The inner half of a toy robot's left shin, with half of its knee guard. Widths run inward from the foot's middle, y backward, z up from the floor.

- Outer half: meets it on a seam that crosses the foot's middle at z 15 and leans 0.041 mm inward per mm of height. Its 4.2 mm screw boss at (4.5, 38) stands 0.6 mm over the seam.
- Ankle pin: 2 x 26 mm steel, centred on the foot at (y 3.5, z 15) and fixed in the foot.
- Foot: its dome is 9.8 mm from the middle at the pin, and its heel's top lies at z 11.5. In front its instep slopes up from about (-1, 12) to (-13, 25). It rocks 6.3° each way.
- Levelling link: runs down to the foot inside this half, 5.2 to 7.2 mm from the foot's middle. With its swing it needs y -5.5 to -1 free.
- Thigh: stands on this part at z 51, with a 2.7 mm hole in its side at (9.5, 54.3).
- Load: 10 N fore and aft at the ankle.
- Look: armoured boot, ridged knee guard, no visible pin ends.
- Number needed: 100,000 a year.

Boot, shin and knee guard share one colour, so they are one ABS moulding with a wall of about 1.1 mm, parted on the leaning seam. With only the plain shin and guard hollowed, four places would miss that wall: the shin plate would be 2 to 3 mm thick, the greave beside the knee guard 2.2 mm, the knee guard's ridged spine 1.9 to 2.4 mm and the ram on the shin's side 2.6 mm, and the armour would be likely to sink there. So all four are cored from inside to 1.1 to 1.4 mm, the greave only up to z 50, so that the thigh keeps its ledge, and the ram, which is just 2.2 mm wide, by a groove 0.8 mm wide. Under the two lines across the shin plate and beside that groove, 0.7 mm is left.

The ankle pin runs in a blind 2.1 mm hole, 13.1 mm from the middle. The two halves trap the pin with 0.1 mm at each end, and no end shows. The boss round it starts at 10.2 mm, 0.4 clear of the foot at the pin's height and 0.2 at the boss's lower edge, where the dome is wider. The pin lets the foot shift by only 0.1, so they don't touch. Half of the 10 N on 2 x 2.9 mm of bore is 0.9 MPa.

The lower edge lies at z 12.35 under the pin and climbs to about 14 at the heel. There the rocking foot comes up by 17 x sin 6.3° = 1.9 mm and still clears it.

At the top a ledge carries the thigh. The greave's rim wraps it up to z 57.4, and a 2.6 mm peg enters its hole for cementing.

A 2 x 8 screw at z 38 closes the shin, its head sunk on this hidden side.

The model, in build123d:

```python
"""Left leg inner. x runs outward from the robot's middle: the foot's middle lies at x 21.8, and inward is -x."""

import math
from bisect import bisect
from functools import cache
from itertools import accumulate
from build123d import *

LEFT = 1
RIGHT = -1
THIN_WALL = 1.1
RIB = 1
DRAFT = 1
SHELL_DRAFT = 2
GAP = 0.1  # between pieces that lie on each other
PILOT_L = 7.3
PILOT_D, CLEAR_D, WELL_D, BOSS_D, TUBE_D = 1.6, 2.3, 4.3, 4.2, 6.3
SEAT, SPIGOT = 1.2, 0.6  # plastic under the head; how far the boss enters the tube
SHAFT_D = 2
RUN = 0.1
RUN_D = SHAFT_D + RUN
HIP_Y = 3.5
ANKLE_Z = 15
FOOT_X = 21.8
SPLAY = 0.041  # the legs' seams lean inward by this much a millimetre of height
ANKLE = (HIP_Y, ANKLE_Z)
LEG = ((9.5, -9.5, 19, 13.8, 14.4, 5.5, 2.5), (20, -11, 19, 13.8, 14.4, 5.5, 2.4), (27, -11, 18, 13, 13.4, 4.5, 2.4),
       (33, -10.6, 16.6, 10.9, 11.3, 3.5, 2.5), (39, -10.2, 15.6, 9.6, 10, 3, 2.6),
       (45, -9.3, 15.8, 9.6, 10, 3, 2.8), (52, -9.3, 15.8, 9.5, 9.8, 3, 3), (59, -9.3, 14.2, 8.3, 8.7, 2.5, 3),
       (66, -9.2, 14, 8.1, 9.1, 2.5, 3), (73, -9.6, 14.6, 8.7, 9.3, 2.5, 2.9),
       (80, -10.4, 15.2, 8.9, 8.9, 2.5, 3.2), (85, -10.2, 15.2, 8.8, 8.3, 2.5, 3.4), (89.5, -8.6, 14.2, 8.2, 5.6, 3, 3.3),
       (92.2, -5.7, 12.4, 7.3, 2.4, 3.2, 3.1), (93.8, -0.6, 7.6, 5.7, 0.6, 3.5, 2.9))
SKIRT = ((-15, 27.6), (-9.5, 27.2, 3), (-6.4, 23.6, 8), (0.6, 12.35, 2), (8, 12.35, 6), (24, 14.9), (24, 5), (-15, 5))
BOOT = ((9, 1, 20.4, 14.4, 11.5, 3), (22, 1, 20.4, 14.4, 11.5, 3), (30, 2.5, 19.8, 14.3, 11.3, 3),
        (34.5, 4.5, 18.2, 13.5, 11.2, 3), (37.4, 8, 14.4, 7.5, 11.2, 3))
GREAVE_TOP, GREAVE_PROUD = 57.4, 1.15
GREAVE = ((-13, 40), (-7.5, 40.6, 3), (-4, 45, 4), (12, 45, 20), (19, 43), (19, GREAVE_TOP), (-13, GREAVE_TOP))
THIGH_END_Z, THIGH_PEG, THIGH_PEG_D = 51, (9.5, 54.3), 2.6  # the thigh is pegged and cemented in the top of the shin
SHIN_LINES = (32.3, 37)
SHIN_CREASE = ((-5.8, 25.4), (0.6, 28))
# cored from inside, so that the armour doesn't sink
GREAVE_ROOM = ((-13, 41.7), (-8.2, 41.9), (-4.6, 46.6), (19, 46.2), (19, THIGH_END_Z - RIB), (-13, THIGH_END_Z - RIB))
SHIN_PLATE_ROOM, RAM_GROOVE = ((-5, 26), (-10.5, 26), (-10.2, 41), (-5, 41)), (-1.9, -1.1, 33, 49)
SPINE_ROOMS = ((2, ((-12, 50.4), (-14.3, 50.4), (-14.7, 54.7), (-14.9, 58.5), (-14.5, 64), (-14, 65.7), (-12, 65.7))),
               (0.9, ((-13.5, 51.3), (-14.9, 51.3), (-15.2, 54.7), (-15.4, 58.5), (-15, 64), (-14.7, 65), (-13.5, 65))))  # left guard, behind spine and ridge: depth from the seam, outline
CALF_PAD, RAM = ((-4.6, 58), (-3.6, 46), (2.6, 46), (5.6, 58)), (-2.9, -0.1, 34, 48)
RAM_FOOT = ((-1.5, 36.4, 1), (-5, 34, 1), (-5, 30.6, 1), (-1.5, 28.8, 1), (2, 30.6, 1), (2, 34, 1))
BOOT_DOME = ((0, 11), (4.6, 11), (4.5, 14.1, 0.8), (2.4, 15.9, 3.5), (0, 16.1))
BOOT_DOMES = ((11, 31), (11.5, 21.3))
LEG_SCREWS = ((4.5, 65), (4.5, 38))  # in thigh and shin
ANKLE_BOSS_X, ANKLE_PIN_L = 10.2, 26
KNEE_CREST_Y, KNEE_BACK_Y = -9, -3
KNEES = {RIGHT: ((41.3, 4.3, -11.9), (44, 4.9, -13.4), (48, 5.4, -14.3), (55, 5.7, -15), (62, 5.6, -15.3), (66, 5.2, -14.4), (68.3, 4.9, -11.9)),
         LEFT: ((41.3, 4.2, -11.9), (44.5, 4.9, -13.5), (51, 5.8, -14.7), (58.5, 6.4, -15.2), (64, 5.6, -14.8), (67, 4.7, -13.5), (68.4, 4.2, -11.9))}
KNEE_PINS, KNEE_PIN_X = {RIGHT: ((-10.4, 64), 3.3), LEFT: ((-10.4, 62.9), 3.6)}, 8  # the mock hinge pins: place, radius
KNEE_BARS, KNEE_RIBS = ((58.8, -16.7), (50.6, -16.1)), ((67.4, -13.8), (66.4, -14.7), (65.4, -15.2))  # z, front; the left guard has the top rib only
KNEE_SPINE, KNEE_RIDGE = ((3.2, 49.3, 0.8), (3.2, 59, 20), (2.5, 66.9, 0.7)), ((2.2, 50.2, 0.6), (1.2, 66.1, 0.6))  # left guard


def spot(axis, at, w):
    """The point that lies at `at` across the axis and at w along it."""
    return Vector(*{"x": (w, at[0], at[1]), "y": (at[0], w, at[1]), "z": (at[0], at[1], w)}[axis])


def frame(a0, a1, b0, b1, r=0):
    return [(a0, b0, r), (a1, b0, r), (a1, b1, r), (a0, b1, r)]


def bar(a, b, width, r=None):
    """The outline of a bar from a to b, with ends that are rounded by r."""
    a, b, r = Vector(a), Vector(b), 0.45 * width if r is None else r
    across = (b - a).normalized().rotate(Axis.Z, 90) * (width / 2)
    return [(p.X, p.Y, r) for p in (a - across, b - across, b + across, a + across)]


def outline(corners, radii):
    """A flat face through the corners, each rounded by its radius."""
    runs = []
    for before, here, after, r in zip(corners[-1:] + corners, corners, corners[1:] + corners[:1], radii):
        u, v = (before - here).normalized(), (after - here).normalized()
        half = math.radians(u.get_angle(v)) / 2
        runs.append([here + u * (r / math.tan(half)), here + (u + v).normalized() * (r / math.sin(half) - r), here + v * (r / math.tan(half))] if r else [here])
    edges = []
    for run, following in zip(runs, runs[1:] + runs[:1]):
        edges += [Edge.make_three_point_arc(*run)] if len(run) > 1 else []
        edges.append(Edge.make_line(run[-1], following[0]))
    return Face(Wire(edges))


def prism(points, axis, start, end, draft=0, edge=0):
    """The outline extruded from start to end, narrowing by the draft, its far edge rounded."""
    plane = Plane(spot(axis, (0, 0), start), spot(axis, (1, 0), 0), spot(axis, (0, 0), end - start))
    corners, radii = [plane.to_local_coords(spot(axis, p, start)) for p in points], [p[2] if len(p) > 2 else 0 for p in points]
    order = 1 if sum(a.cross(b).Z for a, b in zip(corners, corners[1:] + corners[:1])) > 0 else -1
    face, way = outline(corners[::order], radii[::order]), (0, 0, abs(end - start))
    solid = Solid.extrude_taper(face, way, draft) if draft else Solid.extrude(face, way)
    if edge:
        solid = solid.fillet(edge, solid.faces().sort_by(Axis.Z)[-1].edges())
    return plane.location * solid


def turned(profile, axis, at=(0, 0), side=1):
    """A body of revolution from its profile (radius, place along the axis, corner radius)."""
    out = spot(axis, (0, -1 if axis != "z" else 1), 0)
    face = outline([spot(axis, at, side * p[1]) + out * p[0] for p in profile], [p[2] if len(p) > 2 else 0 for p in profile])
    return Solid.revolve(face, 360, Axis(spot(axis, at, 0), spot(axis, (0, 0), 1)))


def post(d, axis, at, start, end, draft=0, lead=0):
    """A boss, peg or hole of diameter d at its end, wider toward its start by the draft; lead chamfers the end."""
    root = d / 2 + abs(end - start) * math.tan(math.radians(draft))
    tip = [(d / 2, end - math.copysign(lead, end - start)), (d / 2 - lead, end)] if lead else [(d / 2, end)]
    return turned([(0, start), (root, start), *tip, (0, end)], axis, at)


@cache
def faired(rows, grow):
    """Close-set rows on smooth curves through the given ones, with their outlines offset by grow."""
    steps = [math.hypot(b[0] - a[0], max(abs(v - u) for u, v in zip(a[1:4], b[1:4]))) for a, b in zip(rows, rows[1:])]
    rates = [[(v - u) / h for u, v in zip(a, b)] for a, b, h in zip(rows, rows[1:], steps)]
    slopes = [rates[0], *([2 * p * q / (p + q) if p * q > 0 else 0 for p, q in zip(a, b)] for a, b in zip(rates, rates[1:])), rates[-1]]
    fine = [rows[0]]
    for a, b, m, n, h in zip(rows, rows[1:], slopes, slopes[1:], steps):
        for t in (k / math.ceil(8 * h) for k in range(1, math.ceil(8 * h) + 1)):
            fine.append([(1 + 2 * t) * (1 - t) ** 2 * u + t * (1 - t) ** 2 * h * p + t * t * (3 - 2 * t) * v + t * t * (t - 1) * h * q
                         for u, v, p, q in zip(a, b, m, n)])
    if not grow:
        return fine
    reach, pick, out = grow if grow < 0 else 0.8 * grow, max if grow > 0 else min, []
    first, last, places = rows[0][0] - reach, rows[-1][0] + reach, [r[0] for r in fine]
    for t in [first, *(p for p in places if first + 0.02 < p < last - 0.02), last]:
        near = [(r, math.copysign(math.sqrt(max(grow ** 2 - (r[0] - t) ** 2, 0)), grow))
                for r in fine[bisect(places, t - abs(grow) - 1e-6):bisect(places, t + abs(grow))]]
        here = fine[min(bisect(places, t), len(fine) - 1)]
        out.append([t, -pick(d - r[1] for r, d in near), pick(r[2] + d for r, d in near), max(pick(r[3] + d for r, d in near), 0.3), *here[4:]])
    return out


@cache
def shell_form(rows, along, across, pull, grow=0, past=0, origin=(0, 0, 0)):
    """Half of a sculpted body, lofted through rows (place, from, to, height, crest, fullness) and standing on its parting plane.
    Fullness 2 is an ellipse and 5 nearly square. grow offsets the surface; past carries it so far beyond the parting."""
    fine, along, across, pull = faired(rows, grow), Vector(along), Vector(across), Vector(pull)
    run = [0, *accumulate(math.hypot(b[0] - a[0], max(abs(v - u) for u, v in zip(a[1:4], b[1:4]))) for a, b in zip(fine, fine[1:]))]
    count, middle, lean = max(round(run[-1] / 1.7), 16), (rows[0][0] + rows[-1][0]) / 2, math.tan(math.radians(SHELL_DRAFT))
    sections = []
    for k in range(count + 1):
        i = min(bisect(run, run[-1] * k / count), len(run) - 1)
        share = (run[-1] * k / count - run[i - 1]) / (run[i] - run[i - 1])
        t, a0, a1, h, crest, n = (u + (v - u) * share for u, v in zip(fine[i - 1], fine[i]))
        curve = [(a1 + lean * past, -past)] if past else []
        for turn in (j * math.pi / 160 for j in range(161)):
            half, w = (a1 if turn < math.pi / 2 else a0) - crest, h * round(math.sin(turn), 9) ** (2 / n)
            curve.append((crest + (half - math.copysign(lean * w, half)) * abs(math.cos(turn)) ** (2 / n), w))
        curve += [(a0 - lean * past, -past)] if past else []
        arc = [0, *accumulate(math.dist(a, b) for a, b in zip(curve, curve[1:]))]
        marks = [(bisect(arc, s := arc[-1] * j / 16) - 1, s) for j in range(1, 16)]
        flat = [curve[0], *([u + (v - u) * (s - arc[j]) / (arc[j + 1] - arc[j]) for u, v in zip(curve[j], curve[j + 1])] for j, s in marks), curve[-1]]
        up = pull - along * (lean * (t - middle) / (rows[-1][0] - middle))  # the ends have draft too
        points = [Vector(origin) + along * t + across * a + up * w for a, w in flat]
        ways = [(up * way - across * lean) * (arc[-1] / 16) for way in (1, -1)]
        sections.append(Wire([Edge.make_spline(points, ways, parameters=list(range(17)), scale=False), Edge.make_line(points[-1], points[0])]))
    base, *others = Solid.make_loft(sections).faces().sort_by(lambda f: round((f.center() - Vector(origin)).dot(along.cross(across)) / pull.dot(along.cross(across)), 3))
    return Solid(Shell([Face(base.outer_wire()), *others]))


def beyond(point, normal):
    """All that lies on the normal's side of the plane through the point."""
    return Plane(point, z_dir=normal).location * Pos(-250, -250, 0) * Solid.make_box(500, 500, 250)


def raised(form, shapes, edge=0):
    """Panels that follow a grown form within the given prisms, their edges rounded except at the parting."""
    panels, parting = [solid for shape in shapes for solid in (form & shape).solids()], form.faces().filter_by(GeomType.PLANE).sort_by(SortBy.AREA)[-1]
    rim = lambda panel: [e for e in panel.faces().filter_by(GeomType.BSPLINE).sort_by(SortBy.AREA)[-1].edges() if parting.distance_to(e @ 0.5) > 0.01]
    return [panel.fillet(edge, rim(panel)) for panel in panels] if edge else panels


def screw_tube(axis, at, outside, meet):
    """The tube that takes a screw's head; it ends in a recess that locates the other half's boss."""
    return post(TUBE_D, axis, at, outside, meet + math.copysign(SPIGOT, meet - outside), DRAFT / 2 + 0.1)


def screw_well(axis, at, outside, meet):
    way = math.copysign(1, meet - outside)
    seat, mouth = meet - way * SEAT, WELL_D / 2 + abs(meet - outside) * 0.012
    return turned([(0, outside), (mouth, outside), (WELL_D / 2, seat), (CLEAR_D / 2, seat), (CLEAR_D / 2, meet),
                   (BOSS_D / 2 + 0.05, meet), (BOSS_D / 2 + 0.15, meet + way * (SPIGOT + 0.05)), (0, meet + way * (SPIGOT + 0.05))], axis, at)


def screw_boss(axis, at, outside, meet):
    return post(BOSS_D, axis, at, outside, meet, DRAFT / 2 + 0.1, 0.2)


def spigot(axis, at, meet, root_side):
    """The end of a boss, which stands proud of the parting."""
    return screw_boss(axis, at, meet + root_side * 1.5, meet)


def pilot(axis, at, meet, floor):
    """A cored pilot hole with its lead-in."""
    way = math.copysign(1, floor - meet)
    return turned([(0, meet - way * 0.1), (PILOT_D / 2 + 0.35, meet - way * 0.1), (PILOT_D / 2, meet + way * 0.3),
                   (PILOT_D / 2 - 0.01 * abs(floor - meet), floor), (0, floor)], axis, at)


OUTER, INNER = 1, -1


def seam(z):
    return FOOT_X - SPLAY * (z - ANKLE_Z)


def seam_plane(half):
    return (seam(0), 0, 0), (half, 0, half * SPLAY)


def across(points, half):
    """An outline that is measured from the leg's seam."""
    return [(seam(p[1]) + half * p[0], *p[1:]) for p in points]


def leg_form(half, grow=0, past=0):
    rows = tuple((z, front, back, outer if half == OUTER else inner, crest, n) for z, front, back, outer, inner, crest, n in LEG)
    return shell_form(rows, (-SPLAY, 0, 1), (0, 1, 0), (half, 0, 0), grow, past, (seam(0), 0, 0))


def on_leg(points, half, height, edge, start=3, draft=2):
    """A pad on the leg's side, so high above the seam."""
    middle = seam(sum(p[1] for p in points) / len(points))
    return prism(points, "x", middle + half * start, middle + half * height, draft, edge)


def boot(half, grow=0, past=0):
    return shell_form(BOOT, (-SPLAY, 0, 1), (0, 1, 0), (half, 0, 0), grow, past, (seam(0), 0, 0))


def calf_pad(half, grow=0):
    corners = [(y + a * grow, z + b * grow, 2.6 + grow) for (y, z), a, b in zip(CALF_PAD, (-1, -1, 1, 1), (1, -1, -1, 1))]
    return on_leg(corners, half, 12.1 + grow, 2 + grow)


def skirt(half):
    """The cut that lets the foot rock inside the shin."""
    return prism(SKIRT, "x", FOOT_X + half * 17, FOOT_X - half * 2, DRAFT * 0.7)


def thigh_end(half):
    """All that lies above the ledge in the shin on which the thigh stands."""
    return beyond((seam(THIGH_END_Z), 0, THIGH_END_Z), (-half * math.tan(math.radians(DRAFT)), 0, 1))


def thigh_peg(half, more=0):
    return post(THIGH_PEG_D + more, "x", THIGH_PEG, seam(THIGH_PEG[1]) + half * 9.6, seam(THIGH_PEG[1]) + half * 6.6)


def leg_screw_post(half, at):
    return (screw_boss if half == OUTER else screw_tube)("x", at, FOOT_X + half * 20, seam(at[1]) - SPIGOT)


def knee_form(side, half, grow=0, past=0):
    rows = tuple((z, front, KNEE_BACK_Y, width, KNEE_CREST_Y, 5) for z, width, front in KNEES[side])
    return shell_form(rows, (-SPLAY, 0, 1), (0, 1, 0), (half, 0, 0), grow, past, (seam(0), 0, 0))


def knee_pin(side, half, profile):
    at, r = KNEE_PINS[side]
    return turned([(p[0] and p[0] + r, *p[1:]) for p in profile], "x", at, half).moved(Pos(seam(at[1]), 0, 0))


def knee_guard(side, half):
    """The right guard has bars and ribs, the left one a ridged spine; both have dished pins."""
    x = KNEE_PIN_X
    shapes = [knee_form(side, half), knee_pin(side, half, ((0, 3), (0.1, 3), (0.01, x, 0.5), (-1.1, x), (-1.4, x - 0.35), (0, x - 0.35)))]
    shapes += [on_leg(frame(front, -11.5, z - 0.42, z + 0.42, 0.3), half, 3.9, 0, -1, DRAFT * 0.6) for z, front in KNEE_RIBS[:3 if side == RIGHT else 1]]
    if side == RIGHT:
        return shapes + [on_leg(frame(front, KNEE_CREST_Y + 1.5, z - 2.85, z + 2.85, 1.7), half, 6.7, 1.1, -1) for z, front in KNEE_BARS]
    strip = lambda edge: prism(across((*edge, (-2, edge[-1][1]), (-2, edge[0][1])), half), "y", -10.5, -18, DRAFT)
    return shapes + raised(knee_form(side, half, 0.8), [strip(KNEE_SPINE)], 0.5) + raised(knee_form(side, half, 1.3), [strip(KNEE_RIDGE)], 0.3)


def shin_room(side, half, wall=THIN_WALL):
    behind_pads = [leg_form(half, GREAVE_PROUD - 0.1 - wall, 1) & on_leg(GREAVE_ROOM, half, 14, 0, -1.5, DRAFT)]
    behind_pads += [turned([(0, 8), (4.3 - wall, 8), (4.1 - wall, 15 - wall), (2.6 - wall, 15.9 - wall), (0, 15.9 - wall)],
                           "x", at, half).moved(Pos(seam(at[1]), 0, 0)) for at in BOOT_DOMES]
    behind_pads.append(on_leg(frame(-4.6 + wall, 1.6 - wall, 29.6 + wall, 35.2 - wall, 1), half, 13.1 - wall, 0))
    behind_pads += [on_leg(SHIN_PLATE_ROOM, half, 4.7 - wall, 0, -2, DRAFT), on_leg(frame(*RAM_GROOVE), half, 11.3 - wall, 0, 8, DRAFT)]
    behind_pads += [on_leg(edge, half, deep, 0, deep - 4, DRAFT) for deep, edge in SPINE_ROOMS if side == LEFT]
    knee = [knee_form(side, half, -wall, 1.3), knee_pin(side, half, ((0, 1), (-wall - 0.3, 1), (-wall - 0.45, KNEE_PIN_X - 0.35 - wall), (0, KNEE_PIN_X - 0.35 - wall)))]
    thigh = leg_form(half, GAP + (THIN_WALL - wall) / 3, 1.2) & thigh_end(half)
    return leg_form(half, -wall, 1) + [thigh, boot(half, -wall, 1.5), calf_pad(half, -wall), *behind_pads, *knee]


side = LEFT
half = INNER

screw, meet = LEG_SCREWS[1], seam(LEG_SCREWS[1][1]) - SPIGOT
with BuildPart() as shin:
    add([leg_form(half) & beyond((0, 0, THIGH_END_Z + 2), (0, 0, -1)), boot(half)])
    add(raised(leg_form(half, GREAVE_PROUD), [on_leg(GREAVE, half, 14, 0, -1.5, DRAFT)], 0.6))
    add(on_leg(bar(*SHIN_CREASE, 0.7), half, 6, 0, 16, DRAFT * 0.6) - leg_form(half, -0.2, 1), mode=Mode.SUBTRACT)
    notches = [p for z in SHIN_LINES for p in ((-11.6, z - 0.6), (-11.05, z), (-11.6, z + 0.6))]
    add(on_leg(((-5, 26), (-11.9, 26), *notches, (-11.4, 41.8), (-5, 41.8)), half, 4.7, 0, -1, DRAFT))  # shin plate
    add([calf_pad(half), on_leg(frame(*RAM, 1.2), half, 11.3, 1.1)])
    add(on_leg(RAM_FOOT, half, 13.2, 0.9))
    add([turned(BOOT_DOME, "x", at, half).moved(Pos(seam(at[1]), 0, 0)) for at in BOOT_DOMES])
    for shape in knee_guard(side, half):
        add(shape)
    ankle_boss = post(4.6, "x", ANKLE, FOOT_X + half * 20, FOOT_X + half * ANKLE_BOSS_X, DRAFT)
    add(shin_room(side, half) - [ankle_boss, leg_screw_post(half, screw), thigh_peg(half)], mode=Mode.SUBTRACT)
    add([beyond(*seam_plane(-half)), skirt(half)], mode=Mode.SUBTRACT)
    add(post(RUN_D, "x", ANKLE, FOOT_X, FOOT_X + half * (ANKLE_PIN_L / 2 + 0.1)), mode=Mode.SUBTRACT)
    if half == OUTER:
        add(spigot("x", screw, meet, half))
    add(pilot("x", screw, meet, meet + PILOT_L) if half == OUTER else screw_well("x", screw, 4, meet), mode=Mode.SUBTRACT)

result = shin.part
```
